- Two of these carry a battery cradle at the front of a trolley, one on each side. The cradle tips forward by 20° on them.
- Datum: the pivot axis, horizontal and across the trolley, an M6 bolt.
- Frame: the flat front face of a 20 mm square steel tube, 14 mm behind the axis and centred on its height.
- Beside the lug: the cradle's side plate, with a nylon washer between, 12 mm across and 1.6 mm thick. With the cradle tipped by 20°, the side plate's lower rear corner comes within 1.3 mm of the tube. A wave washer of the same diameter lies on the other face, under the bolt head.
- Load: cradle and battery weigh about 4.6 kg, so 23 N on each; allow 80 N for jolts.
- Lint, dry air.
- 400 a year.

Strength hardly matters here: 80 N at 14 mm is 1,120 N mm. Over the 16 mm of flat height between the tube's rounded corners, 3 mm plate has a section modulus of 128 mm³, so it sees under 9 MPa. The washers and the weld set the size instead.

The plate reaches 12 mm in front of the axis, 16 below and 18 above, so both 12 mm washers lie fully on it. The 6.3 mm hole lets the M6 bolt turn.

I cut it by laser from S235, flat, with one straight edge that butts against the tube and is welded there, on the outer face only. A 3 mm fillet on the inner face would meet the side plate's corner when the cradle is tipped. With a 2 mm throat over the same 16 mm, the one outer fillet has 85 mm³ and sees about 13 MPa. The two front corners are rounded to 4 mm. The plate has no bend and no handed feature, so one blank serves both sides.

The model, in CadQuery:

```python
"""Pivot lug. x runs rearward from the tube's front face and y up from the floor, so the pivot axis is at (-14, 180)."""

import cadquery as cq

PLATE_T = 3
CRADLE_PIVOT = (-14, 180)

x, z = CRADLE_PIVOT
lug = (
    cq.Workplane("XY")
    .moveTo(0, z - 16)
    .lineTo(0, z + 18)
    .lineTo(x - 12, z + 18)
    .lineTo(x - 12, z - 16)
    .close()
    .extrude(PLATE_T)
    .edges("|Z and <X")
    .fillet(4)
    .cut(cq.Workplane("XY").pushPoints([CRADLE_PIVOT]).circle(6.3 / 2).extrude(PLATE_T))
)

result = lug
```
